- Turns a robot's head on an upright axis, up to 120 degrees each way, with two cables of 4.5 and 3 mm running up through it.
- Datum: top face of the upper bearing, z up.
- Two 6805 bearings (25 x 37 x 7 mm) are already pressed into a housing from z = -22 to 0. The part must slide in without loading their balls. Only the inner rings, up to 28.8 mm across, may be touched.
- A belt pulley with a 25 mm bore sits from z = -41 to -22, with an M4 set screw at z = -27.
- The head's frame, a 3 mm sheet, lies at z = 8. It is centred on the axis and held by M4 screws from above.
- Loads: a 1 kg head; a 50 N push up to 38 mm above the datum; 2.4 N m of torque.
- 100 a year.

The cables decide the form: the shaft must be a tube. A 16 mm bore in a 25 mm shaft leaves 4.5 mm of wall and lets both cables twist freely. A 50 N push at the top makes 2.5 N m about the bearings, only 2 MPa in that section. Aluminium 6061 is therefore enough, turned from both ends.

The bearing seat is 24.99 mm, a sliding fit, so no fitting force passes through the balls. The pulley's length is 0.02 mm smaller again, so it passes both bearings freely, and only the seat itself slides closely. A 28.5 mm shoulder rests on the upper inner ring alone and lifts the flange 2 mm clear of the housing.

The flange is 50 mm across and 6 mm thick, with four M4 threads on a 39 mm circle. A 24 mm spigot above it centres the frame. A shallow flat receives the pulley's set screw, so its mark can't jam the pulley. Both ends of the bore are chamfered for the cables.

The model, in build123d:

```python
"""Spindle. z = 0 is the head's centre, so the upper bearing's top face, the brief's datum, lies at z = 17; the cables pass through the bore."""

import math
from build123d import *

POST_L = 46
SHEET_T = 3
PRESS = 0.01
SLIP = 0.03
NECK_TOP = 1009
TABLE_T = 5
TABLE_TOP = NECK_TOP + TABLE_T
HOUSING_Z = TABLE_TOP + POST_L
PAN_BEARING = (25, 37, 7)  # 6805-2RS
HOUSING_H = 22
SPINDLE_BORE, SPINDLE_STEP, SPINDLE_FLANGE, SPINDLE_PCD, SPINDLE_PILOT, SPINDLE_FLAT = 16, 28.5, 50, 39, 24, 0.5
SERVO_SIZE = (34, 20, 26)
PULLEY_Z, PULLEY_H = TABLE_TOP + SERVO_SIZE[2] + 1, 10
PULLEY_SCREW_Z = PULLEY_H + 4
HEAD_Z = 1065
FRAME_Z = 25
UP = (0, 0, 1)
AHEAD = (1, 0, 0)
LEFT = (0, 1, 0)
HANGS = (Align.CENTER, Align.CENTER, Align.MAX)


def polar(r, angles):
    return [(r * math.cos(math.radians(a)), r * math.sin(math.radians(a))) for a in angles]


def circle_of(d, count, first=0):
    return polar(d / 2, [first + 360 * k / count for k in range(count)])


def on(z, places):
    return [(x, y, z) for x, y in places]


def at(point, way=UP, x=None):
    """The place at a point whose Z points that way."""
    return Plane(point, x_dir=x or (LEFT if abs(way[0]) > 0.9 else AHEAD), z_dir=way).location


def block(x0, x1, y0, y1, z0, z1, mode=Mode.ADD):
    with Locations(((x0 + x1) / 2, (y0 + y1) / 2, (z0 + z1) / 2)):
        Box(abs(x1 - x0), abs(y1 - y0), abs(z1 - z0), mode=mode)


def holes(points, way, d, depth):
    """Plain holes into the face that looks that way."""
    with Locations(*[at(p, way) for p in points]):
        Cylinder(d / 2, depth, align=HANGS, mode=Mode.SUBTRACT)


def outline(plane, points, radius=0):
    with BuildSketch(plane) as sketch:
        Polygon(*points, align=None)
        if radius:
            fillet(sketch.vertices(), radius)
    return sketch.sketch


def turned(*points):
    """Half a section about Z, as (diameter, z)."""
    return outline(Plane.XZ, [(d / 2, z) for d, z in points])


SPINDLE_HOLES = circle_of(SPINDLE_PCD, 4)
SPINDLE_END, SPINDLE_SHOULDER = PULLEY_Z - HEAD_Z, HOUSING_Z + HOUSING_H - HEAD_Z
SPINDLE_D, PULLEY_SEAT_D = PAN_BEARING[0] - PRESS, PAN_BEARING[0] - SLIP  # g5: it slides through both pressed-in bearings, and the pulley takes up its end play
SPINDLE_OUTSIDE = [(PULLEY_SEAT_D - 1, SPINDLE_END), (PULLEY_SEAT_D, SPINDLE_END + 0.5), (PULLEY_SEAT_D, HOUSING_Z - HEAD_Z - 1), (SPINDLE_D, HOUSING_Z - HEAD_Z - 0.5), (SPINDLE_D, SPINDLE_SHOULDER),
                   (SPINDLE_STEP, SPINDLE_SHOULDER), (SPINDLE_STEP, SPINDLE_SHOULDER + 2), (SPINDLE_FLANGE, SPINDLE_SHOULDER + 2)]
SPINDLE_HEAD = [(SPINDLE_PILOT - 1, FRAME_Z + SHEET_T), (SPINDLE_PILOT, FRAME_Z + SHEET_T - 0.5), (SPINDLE_PILOT, FRAME_Z), (SPINDLE_FLANGE, FRAME_Z)]
SPINDLE_FLAT_Z = SPINDLE_END + PULLEY_SCREW_Z

top = FRAME_Z + SHEET_T
with BuildPart() as part:
    revolve(turned(*SPINDLE_OUTSIDE, *SPINDLE_HEAD[::-1], (SPINDLE_BORE + 2, top), (SPINDLE_BORE, top - 1), (SPINDLE_BORE, SPINDLE_END + 1), (SPINDLE_BORE + 2, SPINDLE_END)), Axis.Z)
    holes(on(FRAME_Z, SPINDLE_HOLES), UP, 4, FRAME_Z - SPINDLE_SHOULDER - 2)
    block(PAN_BEARING[0] / 2 - SPINDLE_FLAT, SPINDLE_FLANGE, -10, 10, SPINDLE_FLAT_Z - 3, SPINDLE_FLAT_Z + 3, Mode.SUBTRACT)

result = part.part
```
